Snow leaves our snow blower's impeller upward at up to 22 m/s. This part turns the stream forward and carries the hinged flap that sets its height.

Take the turning axis as x = 0, y = 0, with x forward and z up from the mounting flange.
- It sits on a round collar, 181 mm in diameter at the foot and 180 mm at its top, 56 mm up. Three M6 screws pass through the collar at z = 45, at the left, rear and right.
- The collar's toothed foot fills z = 0 to 4, and a fixed ring covers it up to z = 7.4.
- The flap's hinge axis lies across the machine at x = 125, z = 380. The flap's side walls are 187 mm apart inside and swing outside this part.
- An M8 guide screw for the flap sits in the right wall at x = 103, z = 277.

Wet snow must not pack in it, and a clearing tool must get in from the front. 3,000 a year, outdoors in salt.

I make this a trough, open at the front, so packed snow can be reached and a press punch can withdraw. It is 1.5 mm DC01 sheet, pressed, trimmed and pierced, then welded to its small fittings and powder coated.

The foot is a half round of 92 mm outside radius that slips over the collar. It starts at z = 12, clear of the ring below. Higher up, the back curves gradually from upright to a 50° slope, so the stream turns without hitting a step. Over the same height its section changes from round to flat-backed with 18 mm corners, because the hinge needs a straight edge.

The back ends 5 mm short of the hinge axis. The walls stay 184 mm apart outside, which leaves the flap 1.5 mm on each side. They reach only just past the turning axis at the foot but 112 mm out from the back at the top, where they guide the turned stream. Three 6.6 mm holes take the collar's screws, and an 8.2 mm hole the guide screw.

The model, in CadQuery:

```python
"""Chute."""

from math import cos, pi, radians, sin, tan
import cadquery as cq

M6 = 6.6
CHUTE_R, CHUTE_T, CHUTE_FOOT, CHUTE_SLOPE, CHUTE_BOLT_Z, HINGE = 92, 1.5, 12, 50, 45, (125, 380)
COLLAR_H = 56
DEFLECTOR_RISE = 32
GUIDE_R = 105
GUIDE_ANGLE = 226


def polar(r, angle):
    return r * cos(radians(angle)), r * sin(radians(angle))


def rounded(points, radius):
    wire = cq.Wire.makePolygon([cq.Vector(*p) for p in points], close=True)
    return wire.fillet2D(radius, wire.Vertices())


def bore(body, d, point, way, length):
    """Cuts a hole through the body, half the length to each side of the point."""
    plane = cq.Plane(origin=point, normal=way)
    return body.cut(cq.Workplane(plane).circle(d / 2).extrude(length / 2, both=True))


CHUTE_BOLT_ANGLES = (90, 180, 270)


def from_hinge(angle, along, out=0):
    """A point (x, z) of the chute, measured from the hinge along a line at that angle, and out above it."""
    (ax, az), (ox, oz) = polar(along, angle), polar(out, angle + 90)
    return HINGE[0] + ax + ox, HINGE[1] + az + oz


def chute_form(inset):
    """The form on which the chute is pressed: round at the foot, flat-backed at the hinge."""
    slope = tan(radians(CHUTE_SLOPE))
    a = cq.Vector(-CHUTE_R, COLLAR_H + 2)
    b = cq.Vector(-CHUTE_R, HINGE[1] - (HINGE[0] + CHUTE_R) * slope)
    c = cq.Vector(*from_hinge(CHUTE_SLOPE, -60))

    def section(back, way, r):
        x, y, z = back.x + inset * way.Length / way.y, CHUTE_R - inset, back.y
        return rounded([(x, -y, z), (x + 500, -y, z), (x + 500, y, z), (x, y, z)], r - inset)

    rows = [
        section(
            a * (1 - t)**2 + b * (2 * t * (1 - t)) + c * (t * t),
            (b - a) * (1 - t) + (c - b) * t,
            18 + (CHUTE_R - 18.5) * (1 + cos(pi * t)) / 2,
        )
        for t in [k / 8 for k in range(9)]
    ]
    foot = cq.Solid.extrudeLinear(rows[0], [], cq.Vector(0, 0, -a.y))
    top = cq.Solid.extrudeLinear(rows[-1], [], cq.Vector(80 / slope, 0, 80))
    return cq.Workplane(obj=cq.Solid.makeLoft(rows)).union(foot).union(top)


guide = from_hinge(DEFLECTOR_RISE + GUIDE_ANGLE, GUIDE_R)
outline = [
    (-120, CHUTE_FOOT),
    (20, CHUTE_FOOT),
    (24, 44),
    (66, 130),
    from_hinge(CHUTE_SLOPE, -5, -112),
    from_hinge(CHUTE_SLOPE, -5, 40),
    (-120, 300),
]
side = (
    cq.Workplane("XZ")
    .placeSketch(cq.Sketch().polygon(outline + outline[:1]).vertices().fillet(12))
    .extrude(CHUTE_R + 5, both=True)
)

part = chute_form(0).cut(chute_form(CHUTE_T)).intersect(side)
for a in CHUTE_BOLT_ANGLES:
    part = bore(part, M6, (*polar(CHUTE_R, a), CHUTE_BOLT_Z), (*polar(1, a), 0), 20)
part = bore(part, 8.2, (guide[0], -CHUTE_R, guide[1]), (0, 1, 0), 20)

result = part
```
